This part turns a robot's tool shaft while letting it slide. It carries the spline nut and is itself carried by two bearings in a fixed boss. z = 0 is the boss's underside.

- Spline nut: Ø23 × 35, from z −8 to 27, with a key 3 × 3 × 16 at mid-length
- Tool shaft: Ø12, passing right through
- Sealed bearings 30 × 42 × 7, at z 1 to 8 and 15 to 22, with a spacer between their inner rings
- Boss bore: Ø42, open below
- Drive pulley on top: bore 30, pressing on the upper inner ring; four M3 screws on Ø19. Its web stands at z 32.7 and must not touch.
- Below: with the shaft fully up, a 4 mm gauge pin fits between this part and a collar whose top is at z −13.5
- Torque 7 N m at peak
- Dust must be kept from the bearings
- 200 a year

The nut and the bearings leave a wall of only (30 − 23) / 2 = 3.5 mm, and the keyway cuts it to 2.1. I therefore use C45, turned from bar and blackened.

The nut enters from below and stops against a 5 mm web with a 13.5 hole for the shaft. The same web takes the four M3 threads. It ends at z 32, leaving 0.7 mm under the pulley, so the screws clamp the bearing rings and not the sleeve.

At 7 N m the key pushes with 7 / 0.0115 = 610 N, about 39 MPa on the 1.2 × 13 mm of keyway that it bears on. That groove can't be broached against a closed end, so it is slotted, and the tool runs out into a 4.5 mm cross hole. Retaining compound takes up the nut's last play.

Below the bearings a Ø33.4 land supports the inner ring. Under it a Ø41 shield reaches 0.5 into the boss and leaves only 0.5 mm all round. That keeps off coarse dirt; the bearings' own seals keep out the fine dust. The head is Ø35, and ends at z −9.5 for the gauge pin.

The part in CadQuery (millimetres):

```python
"""Spline sleeve. The spline nut is keyed in it, and bonded with retaining compound.

The solid's z = 0 is the sleeve's lower end, which is z -9.5 in the brief.
The heights among the sizes below are above the robot's table, with the boss's underside at 223.
"""

import cadquery as cq

CLEARANCE_M4 = 4.5
EDGE, LEAD_IN = 0.3, 0.5  # chamfers
PILOT_PLAY = 0.04
DRIVE_KEY_W, DRIVE_KEY_HUB_DEPTH = 3, 1.4  # DIN 6885 A
BOSS_Z = 223
SLEEVE_HEAD = 35
SLEEVE_HEAD_R = 3
SLEEVE_Z = 213.5
THIN_BORE, THIN_W = 30, 7  # a matched pair of angular contact bearings 71806, back to back
THIN_Z = (224, 238)
SPLINE_NUT_D, SPLINE_NUT_H, SPLINE_NUT_Z = 23, 35, 215
KEYWAY_TOP = 242.5
SLEEVE_TOP, SLEEVE_BORE, SLEEVE_PCD, SLEEVE_SCREWS, SLEEVE_LAND, SHIELD_D = 255, 13.5, 19, 4, 33.4, 41

HEAD_TOP = BOSS_Z - 0.5 - SLEEVE_Z
SEAT = THIN_Z[0] - SLEEVE_Z
SEAT_TOP = THIN_Z[1] + THIN_W - SLEEVE_Z
TOP = SLEEVE_TOP - SLEEVE_Z
NUT_TOP = SPLINE_NUT_Z + SPLINE_NUT_H - SLEEVE_Z
PILOT_R = (THIN_BORE - PILOT_PLAY) / 2

KEYWAY_L, KEYWAY_TO = KEYWAY_TOP - SLEEVE_Z, SPLINE_NUT_D / 2 + DRIVE_KEY_HUB_DEPTH

sleeve = (
    cq.Workplane("XZ")
    .moveTo(SPLINE_NUT_D / 2, EDGE)
    .lineTo(SPLINE_NUT_D / 2 + EDGE, 0)
    .lineTo(SLEEVE_HEAD / 2 - SLEEVE_HEAD_R, 0)
    .tangentArcPoint((SLEEVE_HEAD / 2, SLEEVE_HEAD_R), relative=False)
    .lineTo(SLEEVE_HEAD / 2, HEAD_TOP)
    .lineTo(SHIELD_D / 2, HEAD_TOP)
    .lineTo(SHIELD_D / 2, SEAT - 0.5)
    .lineTo(SLEEVE_LAND / 2, SEAT - 0.5)
    .lineTo(SLEEVE_LAND / 2, SEAT)
    .lineTo(THIN_BORE / 2, SEAT)
    .lineTo(THIN_BORE / 2, SEAT_TOP)
    .lineTo(PILOT_R, SEAT_TOP + 0.5)
    .lineTo(PILOT_R, TOP - LEAD_IN)
    .lineTo(PILOT_R - LEAD_IN, TOP)
    .lineTo(SLEEVE_BORE / 2, TOP)
    .lineTo(SLEEVE_BORE / 2, NUT_TOP)
    .lineTo(SPLINE_NUT_D / 2, NUT_TOP)
    .close()
    .revolve(360, (0, 0, 0), (0, 1, 0))
    .faces(">Z")
    .workplane(origin=(0, 0, 0))
    .polarArray(SLEEVE_PCD / 2, 0, 360, SLEEVE_SCREWS)
    .hole(3, TOP - NUT_TOP)
)

keyway_run_out = (
    cq.Workplane("YZ", origin=(0, 0, KEYWAY_L))
    .circle(CLEARANCE_M4 / 2)
    .extrude(THIN_BORE / 2)
)
keyway = cq.Workplane("XY").box(KEYWAY_TO, DRIVE_KEY_W, KEYWAY_L, centered=(False, True, False))

result = sleeve.cut(keyway_run_out).cut(keyway)
```
